- Job: hides the two screws that hold a microscope's front control panel, and gives the panel a clean dark band.
- Seat: a recess in the panel's face, 86 × 16 mm and 0.8 mm deep, with corners of 1 mm radius.
- Under it: two M3 countersunk screws on the recess's long centreline, 68 mm apart, their heads level with its floor.
- Service staff must reach the screws without marking the panel.
- Indoors, 5 to 40 °C; wiped with a damp cloth. No load but a finger.
- 400 a year.

The strip only has to cover two flush screw heads and come off again, so it needs no holes, clips or screws of its own. It is a plain rectangle of 0.5 mm ABS, laser cut because an outline this simple doesn't justify a tool at 400 a year. Self-adhesive backing holds it and lets it peel away.

At 85 × 15 mm it has 0.5 mm of room on each side. Its corners can stay square, since they still clear the recess's 1 mm radii. Its face lies 0.3 mm below the panel's, so a wiping cloth doesn't catch the edge.

The part in CadQuery (millimetres):

```python
"""Panel window. Self-adhesive; peels off the panel's two screws.

The origin is at the panel's centre, 1 mm beneath its face; the recess's long centreline is at y = 14 and its floor at z = 0.2.
"""

import cadquery as cq

result = cq.Workplane("XY", origin=(0, 14, 0.2)).box(85, 15, 0.5, centered=(True, True, False))
```
